We must clamp the outer ring of a 6204 bearing in the cast front flange of a motor, so that the shaft cannot move endways. The shaft may be pushed toward the rear with 196 N, and heat must not loosen the ring.

Take the ring's rear face as z = 0, rearward positive, on the shaft axis. The ring is 47 across and its inner edge 38.4; inside that are a seal and the turning inner ring, not to be touched. The flange's hub face lies at z = −0.15. It has four M3 threads, 8 deep, at R28.5, at 22.5° and every 90° on. The motor's windings begin at z = 4.5, from R25.6 outward. Radially there is room to R40.

The place is dry but gets hot, about 100 °C. We build 20,000 motors a year.

A flat ring does this job: blanked from 3 mm S355, countersunk and zinc plated.

Its 41 mm bore overlaps the bearing's ring by 3 mm a side and stays 1.3 mm clear of the seal. The hub face lies 0.15 mm below the bearing, so the plate touches the bearing first. The screws bow it across that gap, and it stays loaded as a stiff spring when the parts warm up. I estimate about 2 kN of clamp, still to be tested, which is ten times the thrust and at least 0.5 kN a screw. That is for a bearing of the full 14 mm width. A standard 6204 may be 0.12 mm narrower, which leaves 0.03 mm of the gap and about 0.4 kN; the aluminium hub's growth takes another 0.01 mm, and a small error in the seat's depth can take the rest. So the bearings must be ordered no more than 0.06 mm under 14 mm, which leaves 0.09 mm and about 1.2 kN when cold.

The heads must be sunk. The plate's back lies at z = 3, only 1.5 mm from the windings, and a pan head is 2.4 mm high. Countersinks of 6.8 mm take flat heads flush.

The outside is 68 mm, which leaves 2.1 mm of metal beyond each countersink.

CAD program (OpenSCAD, mm):

```openscad
// Bearing retainer.

$fn = 96;

CLEARANCE = 3.4;  // M3
SINK_D = 6.8;  // for the head of ISO 10642 M3
BACK_RIBS = 8;
RING_RELIEF_D = 41;
RETAINER_OD = 68;
RETAINER_T = 3;
RETAINER_SCREW_R = 28.5;

eps = 0.01;

module ring(inner_d, outer_d, start, end) {
    translate([0, 0, start])
        linear_extrude(end - start)
            difference() {
                circle(d = outer_d, $fn = 192);
                circle(d = inner_d, $fn = 192);
            }
}

// Places the children on a circle.
module polar(radius, count, start = 0) {
    for (k = [0 : count - 1])
        rotate([0, 0, start + 360 * k / count])
            translate([radius, 0, 0])
                children();
}

// A through hole with a 90 degree countersink, open at z = 0 and z = thickness.
module countersink_hole(hole_d, sink_d, thickness) {
    sink_depth = (sink_d - hole_d) / 2;
    rotate_extrude()
        polygon([
            [0, -eps],
            [hole_d / 2, -eps],
            [hole_d / 2, thickness - sink_depth],
            [sink_d / 2 + eps, thickness + eps],
            [0, thickness + eps]
        ]);
}

module retainer() {
    difference() {
        ring(RING_RELIEF_D, RETAINER_OD, 0, RETAINER_T);
        polar(RETAINER_SCREW_R, 4, 180 / BACK_RIBS)
            countersink_hole(CLEARANCE, SINK_D, RETAINER_T);
    }
}

retainer();
```
